At the tail of a small quadcopter, one part holds two video aerials and houses the battery and USB sockets. Datum: the main plate's top, z 0; x forward from the motor square's middle, in mm.
- Aerials: 3.2 mm stems, leads with 2.2 mm plugs. They lean back and at least 45 degrees apart, survive crashes and are changed by hand. Leads go down through notches in the plate's edges, x -52 to -56.4, from y ±8 outward.
- Battery socket: 5.2 x 10.2, at x -46.6, up to z 6.7. Its board hangs below the plate on two M2 screws, which rise 3.1 through 2.2 mm holes at y ±8; this part must hold them against a 30 N push.
- USB board: 1 thick, x -67 to -55.4, at most 17.6 wide. Shell 8.94 x 3.26 on top, facing back; screw heads at (-57.9, ±6.4).
- M2 screws from above at (-65.2, ±8.3) must stay tight.
- 3,000 a year.

Aerials that must survive crashes want a mount that bends: TPU, moulded. Two six-sided sleeves, 12 mm long, lean 37.5 degrees outward and back, which sets the aerials 51 degrees apart. Each bore guides the 3.2 mm stem at 3.25 mm, then grips it over only 3 mm of length at 2.9 mm, so a thumb can seat it. Below a shoulder, a 2.4 mm way lets the lead's plug through.

Soft plastic can't hold screws by itself. The socket's screws enter 3 mm brass inserts, wider than the plate's 2.2 mm holes, so the push of the plug lands on the plate. At the tail, the 1.2 mm ears take flanged steel bushes, which carry the screws' clamping force.

A collar fits round the battery socket with 0.1 mm of squeeze at its foot. Pockets underneath take the USB board, its shell and its screw heads. Three shallow grooves run along the ridge.

CAD program (build123d, mm):

```python
"""Rear mount. x and y are the brief's; the plate's top, z 0 in the brief, is at z = 33 (TOP) here."""

import math
from build123d import *

SIDES = (1, -1)
PLATE_Z, PLATE_T = 30.5, 2.5
TOP = PLATE_Z + PLATE_T
DRAFT = 1
LEAD_IN = 0.3
M2_CLEAR = 2.2
HEAD_D = 3.5
HEAD_H = 1.2
INSERT_D = 3
INSERT_L = 4
BUSH, BUSH_FLANGE = (3.2, 1.4), (4.4, 0.3)  # (diameter, height) of the compression limiters in the rear mount's ears
TAIL_X, TAIL_Y = -65.2, 8.3
SOCKET_X, SOCKET_SCREW_Y = -46.6, 8
MOUNT_RIDGE = [(-68, 38.5), (-50, 39.6), (-43.4, 39.6, 1), (-42.2, TOP)]  # (x, z)
MOUNT_RIDGE_W = (6.45, 6.2, 1)  # half width at the plate and at the top, chamfer
MOUNT_FOOT = [(-42.1, 7.5, 3), (-45.6, 12.9, 2), (-49.6, 12.9, 2), (-52.5, 11.6, 3), (-62, 11, 1.5), (-63.2, 5, 0.5)]
MOUNT_SHOULDER, MOUNT_SHOULDER_Z = [(-43.2, 6.5, 3), (-46, 10.6, 2), (-49.2, 10.6, 2), (-52, 8.6, 3), (-60, 7.4, 1.2), (-61.4, 4, 0.5)], 38
MOUNT_EAR_D, MOUNT_EAR_T = 5.6, 1.2
MOUNT_GROOVE = (-63.5, -52, 2.6, 1, 0.5)  # from x, to x, pitch, width, depth
SLEEVE_AT, SLEEVE_LEAN, SLEEVE_D, SLEEVE_R, SLEEVE_L = (-55.4, 11.6), 37.5, 7.2, 1.6, 12  # six-sided, with round corners
STEM_FROM = 1.6
STEM_BORE, STEM_MOUTH, PLUG_WAY = 3.25, 0.5, 2.4  # the bore guides the stem to a shoulder; its lead's plug passes on through
STEM_GRIP = (2.9, 3)  # diameter and length of the land that holds it: a thumb seats it, and a hand draws it out
XT30 = (5.2, 10.2)
USB_BOARD = [(5.8, 8.8, 1.2), (0.6, 8.8, 1.2), (0.6, 5.4, 1), (-5.8, 5.4, 0.6)]
USB_SCREW = (3.3, 6.4)  # two screws through its shoulders bear the plug's forces
USB_BOARD_T, USB_X, USB_SHELL = 1, -61.2, (8.94, 3.26)  # USB-C standard shell
USB_MOUTH = -68.2
UP = (Align.CENTER, Align.CENTER, Align.MIN)


def lean(height, angle=DRAFT):
    return height * math.tan(math.radians(angle))


def polar(radius, angle):
    return radius * math.cos(math.radians(angle)), radius * math.sin(math.radians(angle))


def both_y(half):
    """A row of points and its mirror image in y, as one closed outline."""
    return [*half, *((p[0], -p[1], *p[2:]) for p in reversed(half) if p[1])]


def other_x(row):
    return [(-p[0], *p[1:]) for p in reversed(row)]


def both_x(half):
    return [*half, *other_x([p for p in half if p[0]])]


def outline(points, plane=Plane.XY):
    """The face inside a closed row of (x, y) or (x, y, corner radius)."""
    at, corners = [Vector(p[0], p[1]) for p in points], []
    for k, p in enumerate(points):
        back, on = (at[k - 1] - at[k]).normalized(), (at[(k + 1) % len(at)] - at[k]).normalized()
        radius, half = p[2] if len(p) > 2 else 0, math.radians(back.get_angle(on)) / 2
        reach = radius / math.tan(half)
        corners.append((at[k] + back * reach, at[k] + (back + on).normalized() * (radius / math.sin(half) - radius) if radius else None, at[k] + on * reach))
    edges = []
    for k, ((a, mid, b), following) in enumerate(zip(corners, corners[1:] + corners[:1])):
        assert (following[0] - b).dot(at[(k + 1) % len(at)] - at[k]) > 1e-3, f"no room for the radius at {points[k]}"
        edges += ([Edge.make_three_point_arc(a, mid, b)] if mid else []) + [Edge.make_line(b, following[0])]
    face = Face(Wire(edges))
    return plane * (face if face.normal_at().Z > 0 else -face)


def turned(rows):
    """A solid of revolution about z from a closed row of (radius, z)."""
    return Solid.revolve(outline(rows, Plane.XZ), 360, Axis.Z)


def prism(points, plane, half):
    """An outline drawn through, half to each side of its plane."""
    return Solid.extrude(outline(points, plane.offset(-half)), plane.z_dir * 2 * half)


def frustum(low, z0, high, z1):
    return Solid.make_loft([outline(p, Plane.XY.offset(z)).outer_wire() for p, z in ((low, z0), (high, z1))], ruled=True)


def pocket(x0, x1, half, z0, z1, angle=DRAFT):
    """A box that narrows from z0 to z1 by the draft."""
    d = lean(abs(z1 - z0), angle)
    return frustum(both_y([(x1, half), (x0, half)]), z0, both_y([(x1 - d, half - d), (x0 + d, half - d)]), z1)


def taper(x, y, d, z0, z1, angle=DRAFT):
    """A round boss or core of diameter d at z0 that narrows to z1."""
    return Solid.make_cone(d / 2, d / 2 - lean(abs(z1 - z0), angle), abs(z1 - z0), Plane((x, y, z0), z_dir=(0, 0, z1 - z0)))


USB_TAPS = both_y([(USB_X + USB_SCREW[0], USB_SCREW[1])])


def insert_bore(beyond):
    """The seat of a heat-set insert, from z = 0 up: lead-in and bore; a shoulder and room for the screw's tip follow only if beyond is not 0."""
    r = INSERT_D / 2
    return turned([(0, 0), (r + LEAD_IN, 0), (r, LEAD_IN), (r, INSERT_L), *([(M2_CLEAR / 2, INSERT_L), (M2_CLEAR / 2, INSERT_L + beyond)] if beyond else []), (0, INSERT_L + beyond)])


def sleeve_plane(side):
    """Its z runs up an antenna from the top of the plate; its x lies level."""
    dx, dy = polar(math.sin(math.radians(SLEEVE_LEAN)), 135)
    return Plane((SLEEVE_AT[0], side * SLEEVE_AT[1], TOP), x_dir=(side, 1, 0), z_dir=(dx, side * dy, math.cos(math.radians(SLEEVE_LEAN))))


def mount_rooms():
    """Pockets under the rear mount: the USB board, its shell and its screws' heads, and the inserts of the socket's screws."""
    with BuildPart() as board:
        with BuildSketch(Plane((USB_X, 0, TOP + USB_BOARD_T))):
            add(outline(both_y(USB_BOARD)))
            offset(amount=0.1)
        extrude(amount=-USB_BOARD_T - 0.1)
    shell = pocket(USB_MOUTH - 1, USB_X + USB_BOARD[0][0], USB_SHELL[0] / 2 + 0.15, TOP - 0.1, TOP + USB_BOARD_T + USB_SHELL[1] + 0.05)
    heads = [taper(x, y, HEAD_D + 0.7, TOP + 0.5, TOP + USB_BOARD_T + HEAD_H + 0.2) for x, y in USB_TAPS]
    return [board.part, shell, *heads, *(Pos(SOCKET_X, side * SOCKET_SCREW_Y, TOP) * insert_bore(0) for side in SIDES)]


def sleeve_bore(side):
    """From the top: a funnel, the stem's guide, its grip and shoulder, and the way on for the lead."""
    r, grip, land = STEM_BORE / 2, STEM_GRIP[0] / 2, STEM_FROM + STEM_GRIP[1]
    rows = [(0, -3), (PLUG_WAY / 2, -3), (PLUG_WAY / 2, STEM_FROM), (grip, STEM_FROM), (grip, land), (r, land + 2 * LEAD_IN), (r, SLEEVE_L - STEM_MOUTH), (r + STEM_MOUTH, SLEEVE_L), (0, SLEEVE_L)]
    return sleeve_plane(side) * turned(rows)


low, high, edge = MOUNT_RIDGE_W
crown = MOUNT_RIDGE[1][1]
x0, x1, pitch, wide, deep = MOUNT_GROOVE
ridge = [(MOUNT_RIDGE[0][0] - 0.15, TOP), *MOUNT_RIDGE]
slope = math.degrees(math.atan2(crown - MOUNT_RIDGE[0][1], MOUNT_RIDGE[1][0] - MOUNT_RIDGE[0][0]))
with BuildPart() as mount:
    add(prism(ridge, Plane.XZ, 8))
    add(prism(both_x([(low, TOP), (high, crown - 2 * edge), (high - 2 * edge, crown + 0.4)]), Plane.YZ.offset(-55), 15), mode=Mode.INTERSECT)
    add(frustum(both_y(MOUNT_FOOT), TOP, both_y(MOUNT_SHOULDER), MOUNT_SHOULDER_Z))
    with BuildSketch(Plane.XY.offset(TOP)):
        with Locations((TAIL_X, 0)):
            SlotCenterToCenter(2 * TAIL_Y, MOUNT_EAR_D, rotation=90)
    extrude(amount=MOUNT_EAR_T)
    with BuildSketch(Plane.XY.offset(MOUNT_SHOULDER_Z - 0.5)):  # collar round the battery socket
        with Locations((SOCKET_X - 0.1, 0)):
            RectangleRounded(XT30[0] + 2, XT30[1] + 2.2, 2)
    extrude(amount=crown + 0.4 - MOUNT_SHOULDER_Z + 0.5)
    for side in SIDES:
        with BuildSketch(sleeve_plane(side).offset(-3)):
            add(outline([(*polar(SLEEVE_D / 2, a), SLEEVE_R) for a in range(0, 360, 60)]))
        extrude(amount=SLEEVE_L + 3)
    split(bisect_by=Plane.XY.offset(TOP))
    with BuildSketch(Plane((MOUNT_RIDGE[0][0], 0, MOUNT_RIDGE[0][1])).rotated((0, -slope, 0))):
        with Locations(((x0 + x1) / 2 - MOUNT_RIDGE[0][0], 0)), GridLocations(0, pitch, 1, 3):
            SlotOverall(x1 - x0, wide)
    extrude(amount=deep, both=True, mode=Mode.SUBTRACT)
    for room in mount_rooms():
        add(room, mode=Mode.SUBTRACT)
    with BuildSketch(Plane.XY.offset(TOP)):
        with Locations((SOCKET_X, 0)):
            RectangleRounded(XT30[0] - 0.1, XT30[1] - 0.1, 1)
    extrude(amount=10, taper=-0.6, mode=Mode.SUBTRACT)
    for side in SIDES:
        add(sleeve_bore(side), mode=Mode.SUBTRACT)
        add(taper(TAIL_X, side * TAIL_Y, BUSH_FLANGE[0] + 0.5, TOP + 8, TOP + MOUNT_EAR_T), mode=Mode.SUBTRACT)
        with Locations((TAIL_X, side * TAIL_Y, TOP)):
            Cylinder(BUSH[0] / 2 - 0.05, MOUNT_EAR_T, align=UP, mode=Mode.SUBTRACT)

result = mount.part
```
